- 1,000,000 a year, two in each robot vacuum.
- The key passes a finger's push from the robot's top face to a switch on a circuit board far below.
- Datum: key axis at the top face; depths go down.
- Control pad: 15 mm hole, 2.3 mm deep. The key lies flush in it and must not fall out when the robot is turned over.
- Deck: 6.1 mm hole from 6.3 to 9.3 mm down. A stop ring round it, 13 mm inside and 16.2 mm outside, has its top 5.65 mm down.
- Board cover: 9.5 mm hole, 17.3 to 21.7 mm down.
- Switch: plunger about 3 mm across, its top 22.4 mm down, 1.6 N, 0.25 mm of travel.
- Heights can be off by up to 1 mm either way, and the key must still work.

The switch lies 22.4 mm under the finger, so the key is a cap on a long stem, moulded in one piece from polycarbonate.

The cap is 14.6 mm across, with 0.2 mm of room in its hole, and hollow under a 1.8 mm top. A 17.2 mm flange is wider than the hole by 1.1 mm on each side and keeps the key in. It sits 1 mm below the pad and 1.25 mm above the stop ring. That is the 0.25 mm of travel plus 1 mm of float, so a height error neither jams the key nor stops it early.

The key stands on the plunger. Its stem is a cross within 5.5 mm, with blades 1.1 mm thick at the top that taper by 0.6° for the mould, to 0.67 mm at the foot. A cross has less of a core than a round stem, but with blades of 1.6 mm it would still sink the visible face: they would be 89% as thick as the 1.8 mm top that they stand on, and about 60% is the limit. At 1.1 mm they are 61%. The deck's hole guides it with about 0.35 mm of room, and the flat foot, 5 mm across, still covers the plunger when it sits off centre.

The part in CadQuery (millimetres):

```python
"""Key. Its axis is z, which counts up from the floor under the robot; the top face, the datum for depths, lies at z = 81.3."""

import cadquery as cq

HEIGHT = 81.3
TOP_UNDER = 79
KEY_D = 14.6
KEY_FLOAT, KEY_STEM, KEY_SWITCH_H = 1, 5.5, 7.3  # a key stands on its switch, and is free by that much under the pad and over its stop
KEY_FLANGE = (TOP_UNDER - KEY_FLOAT - 1.1, TOP_UNDER - KEY_FLOAT)
BOARD_Z = 50
BOARD_T = 1.6
BOARD_TOP = BOARD_Z + BOARD_T

foot, under = BOARD_TOP + KEY_SWITCH_H, HEIGHT - 1.8
key = (
    cq.Workplane("XZ")
    .polyline([(0, HEIGHT), (KEY_D / 2, HEIGHT), (KEY_D / 2 + 0.04, KEY_FLANGE[1]), (8.6, KEY_FLANGE[1]), (8.6, KEY_FLANGE[0]), (5.9, KEY_FLANGE[0]), (5.8, under), (0, under)])
    .close()
    .revolve(360, (0, 0, 0), (0, 1, 0))
    .faces(">Z").edges().fillet(0.5)
)

# a cross-shaped stem with a flat foot; thin blades, so that the visible face doesn't sink
plane = cq.Workplane("XY", origin=(0, 0, under))
post = plane.circle(KEY_STEM / 2).extrude(foot - under, taper=0.6)
for a, b in ((KEY_STEM, 0.55), (0.55, KEY_STEM)):
    rib = plane.rect(2 * a, 2 * b).extrude(foot - under, taper=0.6)
    key = key.union(rib.intersect(post))

result = key
```
